Under a drone's 6.2 kg battery, this layer keeps the plastic case from rattling and wearing on a sheet metal tray. The tray's floor is 205.4 mm wide between its flanges and 224 mm long. Ten slots, each 80 mm long and 11 mm wide, run lengthwise through it under the layer. Four screw heads stand on it, 7.6 mm across and 2.2 mm high, at ±50 mm both ways from its centre. The battery, 200 x 228 mm, slides in lengthwise over the layer at every refill and is strapped down. A hard landing presses with three times its weight. It gets wet and dusty; 300 are needed a year.

The load is small: 3 x 6.2 x 9.81 = 182 N. Less the tray's slots and the mat's own holes, 192 x 220 mm leaves about 33 400 mm² to carry it, which makes about 5.5 kPa. Soft open-cell foam can sink by 40% or more under that, and it soaks up water. So I take closed-cell cross-linked polyethylene foam of about 33 kg/m³. It needs some 35 kPa to squeeze by a quarter, or 1 mm here, and carries the battery and the pull of its straps easily. What matters is that the battery never touches the screw heads. They stand 2.2 mm high, so I take foam 4 mm thick, which leaves 1.8 mm for squeeze. A 10 mm hole over each head lets the foam lie flat.

At 192 x 220 mm the mat stays 2 mm inside the tray's ends, so that its edge never hangs over. A battery that comes in low can still catch that edge and peel it: its front must be set on top of the mat, 4 mm above the tray's floor, before it is pushed in. At the sides it keeps more than 6 mm from the flanges and clear of the bends. The corners are rounded to 6 mm, because square ones lift first.

It is a flat outline with four holes, so a steel rule die cuts it from sheet in one stroke. An adhesive face holds it to the tray.

The part in FreeCAD (millimetres):

```python
"""Battery mat."""

import FreeCAD as App
import Part
from FreeCAD import Vector

SIDES = [(-1, -1), (1, -1), (1, 1), (-1, 1)]
BATTERY = (200, 228, 90)
TRAY_L = BATTERY[1] - 4
MAT_T = 4
MAT, MAT_HOLE = (BATTERY[0] - 8, TRAY_L - 4, 6), 10  # wide, long, corner
TRAY_SCREWS = [(sx * 50, sy * 50) for sx, sy in SIDES]

wide, long, corner = MAT
mat = Part.makeBox(wide, long, MAT_T, Vector(-wide / 2, -long / 2, 0))
uprights = [e for e in mat.Edges if abs(e.BoundBox.ZLength - MAT_T) < 0.01]
mat = mat.makeFillet(corner, uprights)

holes = [Part.makeCylinder(MAT_HOLE / 2, MAT_T + 2, Vector(x, y, -1)) for x, y in TRAY_SCREWS]
mat = mat.cut(holes)

result = mat
Part.show(result)
```
